This piece touches the car. It sits across the tip of a jack's lifting arm and takes the welded seam under the sill. The seam is up to 8 mm thick, hangs 20 mm below the sill and is strong over 80 mm of its length, running parallel to the arm's pivot.

The arm's tip offers two upright steel walls, 4 mm thick and 41 mm over their outsides; their edges can be notched to suit. As the car rises, the arm tips the saddle from 24° one way to 27° the other, and the seam must not slide out at either end. The load is 4.2 kN straight down. Expect grit, wet and chipped paint. We build 200,000 jacks a year with one of these each.

The seam has to stay cupped while the saddle tips 27°. A square V does this: each wing rises at 45°, so at the worst tilt the lower one still rises 18°.

The inside bend radius is 5 mm. With the V upright, an 8 mm seam settles about 2 mm above its bottom, with an edge on each wing. Each wing runs 11 mm straight beyond the bend. At full tilt the higher tip stands about 14 mm above the bottom, inside the 20 mm that the seam hangs down.

I make it 68 mm long. That spreads the load over most of the strong length and overhangs the arm by 13.5 mm each side, where the V's own depth stiffens it.

It is 3 mm S355, which welds readily to steel walls. The section is constant with one bend, so a progressive die notches, bends and parts it from strip.

CAD program (CadQuery, mm):

```python
"""Saddle."""

from math import sqrt
import cadquery as cq

SADDLE_T, SADDLE_R, SADDLE_WING, SADDLE_HALF = 3, 5, 11, 34


def vee(radius, wing):
    """The saddle's square V at this radius about the centre of its bend."""
    tip = ((wing + radius) / sqrt(2), (wing - radius) / sqrt(2))
    bend = radius / sqrt(2)
    return [(-tip[0], tip[1]), (-bend, -bend), (0, -radius), (bend, -bend), tip]


outer = vee(SADDLE_R + SADDLE_T, SADDLE_WING)
inner = vee(SADDLE_R, SADDLE_WING)[::-1]

result = (
    cq.Workplane("XY")
    .moveTo(*outer[0])
    .lineTo(*outer[1])
    .threePointArc(outer[2], outer[3])
    .lineTo(*outer[4])
    .lineTo(*inner[0])
    .lineTo(*inner[1])
    .threePointArc(inner[2], inner[3])
    .lineTo(*inner[4])
    .close()
    .extrude(SADDLE_HALF, both=True)
)
```
